- Bottom of a small guided vehicle's welded frame. It ties the frame together and carries 28 kg of batteries.
- Datum: vehicle centre, x forward, in mm.
- Stands inside a skirt whose inner face is 977 × 647, corners R188.5.
- Side beams, 4 thick, inner faces at y = ±280, from x = -400 to 400. A cross wall at x = -4 to 0. Wheel box legs at y = ±160 to ±166, x = -400 to -215.
- Two battery bearers, 36 × 190 in plan, stand on it at x = -456 and -100, on legs at y = ±89 to ±95.
- The drive unit comes in from below and turns about (225, 0), reaching 208.
- Castors swivel about (362, ±227), reaching 49.
- Rear wheel forks, 140 × 90 in plan, come up from below at (-330, ±230). Their axle bolts end at y = ±175.
- The skirt's four M6 threads lie above it at (±150, ±306).
- Dry indoor floors. 50 a year.

Nearly everything here is about what must pass through. I use 4 mm S235, laser-cut flat, because the beams and walls welded on top give the stiffness. The plate ties them and carries the battery bearers. Were all 28 kg on the front bearer, with only a 100 mm strip of plate under it from beam to beam, each leg would press with 137 N, 188 mm from its beam: 137 × 188 / (100 × 4² / 6) = 97 MPa, of 235.

The outline is 972 × 642, 2.5 mm clear of the skirt all round. The drive's well is 444 across, which leaves 14 mm round the unit. The castor wells are 104, 3 mm clear. They would overlap the drive's well by 222 + 52 - 265 = 9 mm and leave sharp horns, so I run each into it as a straight-sided slot. Each still ends 1 mm inside the side beam's face, so the beam stands on metal.

The fork openings are 148 × 105 with R10 corners: 4 mm clear at the ends and 2 mm toward the beam. On the inner side they stop 6 mm short of the wheel box leg, which leaves room for its weld, and 3 mm past the end of the axle bolt. Four 6.6 holes take the skirt's screws.

CAD program (CadQuery, mm):

```python
"""Floor plate."""

import math
import cadquery as cq

SIDES = (-1, 1)
CLEAR = {3: 3.4, 4: 4.5, 5: 5.5, 6: 6.6, 8: 9, 10: 11, 12: 13}  # clearance holes
LENGTH, WIDTH, CORNER = 980, 650, 190
FLOOR_T = 4
FLOOR_INSET = 4
BEAM_Y = 280
STEER_X, WELL_D = 225, 444
AXLE_X = -330
BOX_Y = 160
FORK_L = 140
CASTOR_X = 362
CASTOR_Y = 227
CASTOR_WELL_D = 104
TAB_SCREW_Y = 306
TABS = [(x, s) for x in (-150, 150) for s in SIDES]


def outline(inset=0):
    """The body in plan."""
    return (
        cq.Sketch()
        .rect(LENGTH - 2 * inset, WIDTH - 2 * inset)
        .vertices()
        .fillet(CORNER - inset)
    )


def holes(points, diameter):
    return cq.Workplane("XY").pushPoints(points).circle(diameter / 2).extrude(FLOOR_T)


def window(x0, x1, y0, y1, radius):
    return (
        cq.Workplane("XY")
        .center((x0 + x1) / 2, (y0 + y1) / 2)
        .rect(abs(x1 - x0), abs(y1 - y0))
        .extrude(FLOOR_T)
        .edges("|Z")
        .fillet(radius)
    )


floor = cq.Workplane("XY").placeSketch(outline(FLOOR_INSET)).extrude(FLOOR_T)
floor = floor.cut(holes([(STEER_X, 0)], WELL_D))  # the drive unit swings here
for s in SIDES:
    floor = floor.cut(
        window(AXLE_X - FORK_L / 2 - 4, AXLE_X + FORK_L / 2 + 4, s * (BOX_Y + 12), s * (BEAM_Y - 3), 10)
    )
    castor_well = (
        cq.Workplane("XY")
        .center((STEER_X + CASTOR_X) / 2, s * CASTOR_Y / 2)
        .slot2D(
            math.hypot(CASTOR_X - STEER_X, CASTOR_Y) + CASTOR_WELL_D,
            CASTOR_WELL_D,
            math.degrees(math.atan2(s * CASTOR_Y, CASTOR_X - STEER_X)),
        )
        .extrude(FLOOR_T)
    )
    floor = floor.cut(castor_well)
floor = floor.cut(holes([(x, s * TAB_SCREW_Y) for x, s in TABS], CLEAR[6]))

result = floor
```
